Inside a charging cable's control box, each 2.5 mm² core is bolted to the power board, so that a workshop can change the cable. This part is the bolting point.

- Carries 16 A continuously from lug to board
- Takes an M4 x 8 screw with a 0.9 mm spring washer, tightened to 1.2 N m
- Ring lug: eye 4.3 mm, 6.6 wide, 1.6 thick; one position takes two lugs stacked
- Lug face 8 mm above the board
- Soldered into a board 1.6 mm thick; the hole pattern is free
- The next terminal is 15 mm to the side; at least 3 mm must stay between live metals
- Sealed box, about 55 °C inside
- Nine per product, 180,000 a year

At 180,000 a year a progressive die is the obvious choice. Brass C260 draws and bends well, and tin plating helps it solder.

The part is a bridge of 1.5 mm strip, 8 mm wide, with both ends bent down. That leaves 7 mm to the next terminal. The legs are the narrowest section: 4 x 1.6 x 1.5 = 9.6 mm², or 1.7 A/mm² at 16 A.

Bare strip would give the M4 screw only two turns of thread. A collar drawn 1.5 mm downward doubles the thread to 3 mm, about four turns. Even over two lugs the screw still reaches 8 - 3.2 - 0.9 = 3.9 mm, right through it. Over one lug it ends 2.5 mm above the board.

Each end is notched into two legs, 1.6 mm wide, which reach 1.9 mm through the board. The four legs stand 7 mm from the screw, so tightening puts 1200/(4 x 7) = 43 N on each.

CAD program (build123d, mm):

```python
"""Terminal."""

from build123d import *

TERMINAL_RUN, TERMINAL_T, TERMINAL_W = [(4.3, -90, 1.2), (8.8, 0, 0)], 1.5, 8
TERMINAL_H = 8
LEG_L = 3.5
LEG_W = 1.6
COLLAR_H = 1.5


def folded(run, t, width, back=None):
    """A strip bent from x = 0 as run says, and toward -x alike or as back says; the underside of its middle is z = 0."""
    walls = []
    for place, steps in ((Location(), run), (Rot(0, 180, 0), back or run)):
        for flat, angle, radius in steps:
            walls.append(place * Pos(flat / 2, t / 2) * Face.make_rect(flat, t))
            place *= Pos(flat, 0)
            if angle:
                centre = radius + t if angle > 0 else -radius
                walls.append(place * Face.revolve(Edge.make_line((0, 0), (0, t)), abs(angle), Axis((0, centre, 0), (0, 0, angle))))
                place *= Pos(0, centre) * Rot(0, 0, angle) * Pos(0, -centre)
    with BuildPart() as strip:
        extrude([Plane.XZ * wall for wall in walls], width / 2, both=True)
    return strip.part


foot = TERMINAL_T - TERMINAL_H
with BuildPart() as terminal:
    add(folded(TERMINAL_RUN, TERMINAL_T, TERMINAL_W))
    with Locations((0, 0, foot - LEG_L)):
        Box(20, TERMINAL_W - 2 * LEG_W, 2 * LEG_L, mode=Mode.SUBTRACT)
    with Locations((0, 0, -COLLAR_H / 2)):  # drawn collar, tapped M4
        Cylinder(2 + TERMINAL_T / 2, COLLAR_H)
    Hole(2)

result = terminal.part
```
